Inside a wind turbine's tubular foot, bore 483 mm, something must carry the switchgear facing an access hatch. The mounting face stands 60 mm from the tube's axis, on the hatch side. Datum: that face, level with the hatch's middle, on the centre plane; x right, y up, in mm.

- Device rails, M5 screws: (±75, 180), (-76, 25), (24, 25), (±75, -118)
- Wiring ducts, 4 mm push-in rivets: x ±69.5 at y 257.5, 102.5 and -52.5; x ±112.5 at y 240 and -35
- Cable cleats, at y -230: M6 at x -56, 1 and 52; M5 at x 73
- Earth stud, M10: (68.75, 12)

The gear weighs about 3 kg with its wires. The stud earths the surge arrester, so its path to the tube must be solid. Cable loops need the tube free more than 300 mm below the datum. Damp air; 300 a year.

Everything mounts on one flat face, so this is a laser-cut S235 plate. In a tube of exact size it is 465.9 mm wide, which fills the bore's chord at 60 mm from the axis, 467.9 mm, with 1 mm to spare at each side. Both long edges can therefore be welded to the tube, and that weld is also the arrester's earth path.

That width suits only a tube of exact size. Stock 508 mm tube may be 1% off in diameter, about 5 mm, so a plate of this one width might be 3 mm too wide to go in, or leave gaps of 7 mm in all. Each plate is therefore cut for its own tube. The tube's bore is measured first where the plate will stand, and the smallest chord found there, 60 mm from the axis, goes into the program as `CHORD`, which makes the plate 2 mm narrower. The welds bridge the 1 mm left at each side.

The height of 525 mm runs from 250 mm below the datum to 275 above. It takes in the cleats at -230 and the top duct at 257.5, and stays clear of the cable loops.

The load would allow thinner sheet. 6 mm is chosen for the threads: it gives M6 six full turns and M5 seven, so no nuts are needed behind a plate that nobody can reach round. The ten rivet holes are 4 mm, and the earth stud passes through an 11 mm hole. The plate is galvanised with the tube, and the earth point is not masked: zinc conducts, while bare steel would rust under the lug in the damp air.

The model, in CadQuery:

```python
"""Gear plate."""

import math
import cadquery as cq

FOOT_D = 508
STUB_WALL = 12.5
WELD_PLAY = 2  # 1 mm at each side, which the welds bridge
GEAR_X, GEAR_T, GEAR_YS, EARTH_STUD_Y = -60, 6, (-250, 275), 12  # the plate's lower and upper edge are from the door's middle
CHORD = 2 * math.sqrt((FOOT_D / 2 - STUB_WALL) ** 2 - GEAR_X**2)  # in a tube of exact size; for each plate, put in the smallest one measured where it will stand
CLEAT_XS, CONTROL_CLEAT_X, CLEAT_Y = (-72, -15, 36), 86, -230  # the resistors' loom, the mast cable, the power cable and the control cable all come up from below
RAIL_SLOT_PITCH = 25
RAILS = [(0, 180, 7), (-26, 25, 5), (0, -118, 7)]
DUCT_W = 25
DUCT_GAP = 20
DUCT_RIVET_D = 4
DUCT_PITCH = 12.5
CROSS_DUCT_L = 199
SIDE_DUCT_L = 335
DUCT_RIVET_END = 30
MODULE_H = 90
CLEAR = {5: 5.5, 6: 6.6, 8: 9, 10: 11, 12: 13.5, 16: 17.5, 20: 22, 24: 26, 30: 33}
MAST_CABLE_D = 15
LOOM_D = 10
BRAKE_LOOM_D = 12
CONTROL_CABLE_D = 10
PAIR_D = 8
GUIDE_CLIP_D = 25
CLIP = {PAIR_D: (5, 12, 0.8, 1.5, 12), LOOM_D: (5, 12, 0.8, 1.5, 13), BRAKE_LOOM_D: (6, 15, 1, 1.8, 16), MAST_CABLE_D: (6, 15, 1, 1.8, 16), GUIDE_CLIP_D: (6, 15, 1, 1.8, 22)}  # screw, band's width and thickness, lining, cable to screw
CROSS_DUCT_YS = [RAILS[row][1] + side * (MODULE_H / 2 + DUCT_GAP + DUCT_W / 2) for row, side in ((0, 1), (1, 1), (1, -1))]
SIDE_DUCT_X = (CROSS_DUCT_L + 1 + DUCT_W) / 2
EARTH_STUD = (5.5 * DUCT_PITCH, EARTH_STUD_Y)  # in line with a slot of the ducts
RAIL_HOLES = [(x + side * (slots - 1) * RAIL_SLOT_PITCH / 2, y) for x, y, slots in RAILS for side in (-1, 1)]
CROSS_DUCT_HOLES = [(side * (CROSS_DUCT_L / 2 - DUCT_RIVET_END), y) for y in CROSS_DUCT_YS for side in (-1, 1)]
SIDE_DUCT_HOLES = [(side * SIDE_DUCT_X, CROSS_DUCT_YS[1] + end * (SIDE_DUCT_L / 2 - DUCT_RIVET_END)) for side in (-1, 1) for end in (-1, 1)]
CLEAT_HOLES = [(x + CLIP[MAST_CABLE_D][-1], CLEAT_Y) for x in CLEAT_XS]
CONTROL_CLEAT_HOLE = (CONTROL_CLEAT_X - CLIP[CONTROL_CABLE_D][-1], CLEAT_Y)

result = (
    cq.Workplane("XY", origin=(0, sum(GEAR_YS) / 2, -GEAR_T))
    .box(CHORD - WELD_PLAY, GEAR_YS[1] - GEAR_YS[0], GEAR_T, centered=(True, True, False))
    .faces(">Z")
    .workplane(origin=(0, 0, 0))
    .pushPoints(CROSS_DUCT_HOLES + SIDE_DUCT_HOLES)
    .hole(DUCT_RIVET_D)
    .pushPoints(RAIL_HOLES + [CONTROL_CLEAT_HOLE])
    .hole(5)  # M5
    .pushPoints(CLEAT_HOLES)
    .hole(6)  # M6
    .pushPoints([EARTH_STUD])
    .hole(CLEAR[10])
)
```
